A box on the side of a painting arm's elbow holds a motor and the plugs of the wiring. This part closes it and lets the harness in. Datum: elbow axis; x forward, z up, y left.

- Joint face y −140, looking to −y: x 90 to 247, z 106 to 273, its front corners rounded 48 mm, with a tongue under the harness out to (78, 117) and (118, 80). M4 threads (x, z): (112, 267), (196, 267.5), (239.5, 242), (243, 158), (196, 111), (94.5, 168).
- Plugs and wires need x 120 to 215, z 135 to 240 clear, out to y −178.
- The motor stands 0.9 mm out of the joint face, as far as x 237, at z 170 to 230. Its encoder socket reaches y −151 at x 221 to 234, z 192 to 208. An 8 mm air hose passes (130, 248) at y −158.
- A harness of 39 mm enters at (98, 99), heading 47° above x, its centre at y −167.5. A foam collar round it, 54 wide and 56 high, sits just inside the entry.
- A 7 mm wire bundle leaves to the rear at y −160, z 200, through a foam seal 19 wide. The cover must lift off without unplugging it.
- Hoses slide over the outside.
- Paint mist and wiping down; 1,200 a year.

The cover is a dome with a hood for the harness, too deep and curved to fold from sheet. At this volume a gravity die in A356 pays and gives a smooth skin for paint. Only the joint face, the screw holes and one slot are machined.

Walls are 4 mm on top and 3 to 3.5 mm at the sides. The dome rises to y −188, which leaves its inside at −184, clear of the plugs. Its sides lean 14° and its edge is rounded 12 mm, so hoses slide over it and it leaves the die easily.

The hood is an arch of 28 mm outer radius along the harness's direction. It sinks into the dome and closes on the foam collar. A slot 12 mm wide and 27 mm deep, open at the joint face, straddles the rear wire bundle, so the cover lifts straight off. The six screw heads sit in recesses open toward the rim, on 4 mm of metal.

CAD program (FreeCAD, mm):

```python
"""Elbow cover."""

import math
import FreeCAD as App
import Part
from FreeCAD import Vector


class Round(tuple):
    """A corner (u, v, r) given by the centre of its arc."""


def polar(radius, angle, centre=(0, 0)):
    return centre[0] + radius * math.cos(math.radians(angle)), centre[1] + radius * math.sin(math.radians(angle))


ROLL_Z = 200
ROOT_X = 267  # forearm root ahead of axis 3
STOCK = 3
CLEAR = {3: 3.4, 4: 4.5, 5: 5.5, 6: 6.6, 8: 9, 10: 11, 12: 13.5, 16: 18}
BARREL_X = (90, ROOT_X - 2)
SIDE_BOX_Y = -140
COVER_SCREWS = [(112, 267), (196, 267.5), (239.5, 242), (243, 158), (196, 111), (94.5, 168)]
ELBOW_COVER = [(BARREL_X[0], 130, 6), (78, 117, 3), (118, 80, 3), (143, 106, 10), (247, 106, 48), (247, 273, 48), (BARREL_X[0], 273, 24)]
DOME, DOME_Y, DOME_LEAN, DOME_EDGE, COVER_LIP, COVER_WALL = [(92, 110, 24), (243, 110, 45), (243, 269, 45), (92, 269, 30)], -188, 14, 12, 6, 4
SNOUT, SNOUT_ANGLE, SNOUT_Y, SNOUT_R = (98, 99), 47, -170, 28
SHUT_OFF = 3.5  # lean of the snout's mouth, where the die's halves shut on each other
NOTCH_W = 12
NOTCH_DEPTH = 27
COVER_SEAT = 4


def arcs(outline, inset=0.0):
    """The outline as arcs between straight lines, set in by inset; hollow arcs have a negative radius."""
    points = [complex(u, v) for u, v, _ in outline]
    radii = [c[2] if isinstance(c, Round) else 0 for c in outline]
    normals = []
    for a, b, ra, rb in zip(points, points[1:] + points[:1], radii, radii[1:] + radii[:1]):
        slant = (ra - rb) / abs(b - a)
        normals.append((b - a) / abs(b - a) * complex(slant, -math.sqrt(1 - slant * slant)))
    out = []
    for corner, point, before, after in zip(outline, points, normals[-1:] + normals, normals):
        hand = 1 if isinstance(corner, Round) or (after / before).imag > 0 else -1
        r = hand * corner[2] - inset if corner[2] else 0
        centre = point if isinstance(corner, Round) else point - (r + inset) * (before + after) / (1 + (after / before).real)
        out.append((centre, r, centre + r * before, centre + r * after))
    return out


def sketch(outline, origin, inset=0.0, x_dir=Vector(1, 0, 0), y_dir=Vector(0, 0, 1)):
    """The wire of an outline, on the plane through origin."""
    def place(p):
        return origin + x_dir * p.real + y_dir * p.imag

    rounds, edges = arcs(outline, inset), []
    for (centre, r, start, end), following in zip(rounds, rounds[1:] + rounds[:1]):
        if r:
            middle = centre - 1j * r * (end - start) / abs(end - start)
            edges.append(Part.Arc(place(start), place(middle), place(end)).toShape())
        edges.append(Part.LineSegment(place(end), place(following[2])).toShape())
    return Part.Wire(edges)


def prism(outline, start, end, draft=0.0, edge=0.0, inset=0.0):
    """An outline drawn out along y from start to end, narrowing by draft, its far edge rounded."""
    near = sketch(outline, Vector(0, start, 0), inset)
    if draft:
        far = sketch(outline, Vector(0, end, 0), inset + abs(end - start) * math.tan(math.radians(draft)))
        solid = Part.makeLoft([near, far], True, True)
    else:
        solid = Part.Face(near).extrude(Vector(0, end - start, 0))
    if edge:
        solid = solid.makeFillet(edge, [e for e in solid.Edges if abs(e.CenterOfMass.y - end) < 1e-3])
    return solid


def snout(wall, start):
    """The elbow cover's hood over the harness, which sinks into the dome."""
    sections = []
    for along, r, y in ((start, SNOUT_R, SNOUT_Y), (22, SNOUT_R, SNOUT_Y - 1), (48, SNOUT_R - 1, SNOUT_Y + 1), (85, SNOUT_R - 4, SNOUT_Y + 12)):
        foot = SIDE_BOX_Y + (10 if wall else 2)
        half = r - wall + ((foot - SNOUT_Y) * math.tan(math.radians(SHUT_OFF)) if wall else 1)
        arch = [(-half, -foot, 0), (half, -foot, 0), Round((0, -y, r - wall))]
        (x, z), (dx, dz) = polar(along, SNOUT_ANGLE, SNOUT), polar(1, SNOUT_ANGLE)
        sections.append(sketch(arch, Vector(x, 0, z), 0, Vector(-dz, 0, dx), Vector(0, -1, 0)))
    return Part.makeLoft(sections, True, False, False, 8)


def notches(outline, screws, floor, top):
    """Recesses for the heads of a cover's screws, open toward its nearest edge."""
    rim = sketch(outline, Vector(0, 0, 0))
    cuts = []
    for u, v in screws:
        spot = Vector(u, 0, v)
        nearest = rim.distToShape(Part.Vertex(spot))[1][0][0]
        out = (nearest - spot).normalize() * 12
        cuts.append(prism([Round((u, v, 4.8)), Round((u + out.x, v + out.z, 6))], floor, top, -2))
    return cuts


def screw_post(x, z, start, end):
    """A post around a cover screw, widening by 2 degrees; its seam is turned away from the room."""
    height = abs(end - start)
    post = Part.makeCone(8, 8 + height * math.tan(math.radians(2)), height)
    middle_x, middle_z = (DOME[0][0] + DOME[2][0]) / 2, (DOME[0][1] + DOME[2][1]) / 2
    outward = math.degrees(math.atan2(z - middle_z, x - middle_x))
    turn = App.Rotation(Vector(0, -1, 0), outward) * App.Rotation(Vector(1, 0, 0), 90)
    post.Placement = App.Placement(Vector(x, start, z), turn)
    return post


def elbow_cover_body():
    room = prism(DOME, SIDE_BOX_Y + 3, DOME_Y + COVER_WALL, DOME_LEAN, DOME_EDGE - COVER_WALL, inset=COVER_WALL - 1)
    for x, z in COVER_SCREWS:
        room = room.cut(screw_post(x, z, SIDE_BOX_Y + 3, DOME_Y))

    body = prism(ELBOW_COVER, SIDE_BOX_Y + 2, SIDE_BOX_Y - COVER_LIP, 3, 1)
    body = body.fuse(prism(DOME, SIDE_BOX_Y - 1, DOME_Y, DOME_LEAN, DOME_EDGE)).removeSplitter()
    body = body.fuse(snout(0, 1)).removeSplitter()
    body = body.cut(room)
    for notch in notches(ELBOW_COVER, COVER_SCREWS, SIDE_BOX_Y - COVER_SEAT, DOME_Y):
        body = body.cut(notch)
    return body.cut(snout(COVER_WALL, -6)).removeSplitter()


cover = elbow_cover_body()

# joint face
cover = cover.cut(Part.makeBox(205, STOCK + 0.5, 230, Vector(60, SIDE_BOX_Y, 60)))

# wire notch
ends = [Round((80, ROLL_Z, NOTCH_W / 2)), Round((106, ROLL_Z, NOTCH_W / 2))]
cover = cover.cut(prism(ends, SIDE_BOX_Y - NOTCH_DEPTH, SIDE_BOX_Y + 1))

# screws
for x, z in COVER_SCREWS:
    cover = cover.cut(Part.makeCylinder(CLEAR[4] / 2, COVER_SEAT, Vector(x, SIDE_BOX_Y, z), Vector(0, -1, 0)))

result = cover
Part.show(result)
```
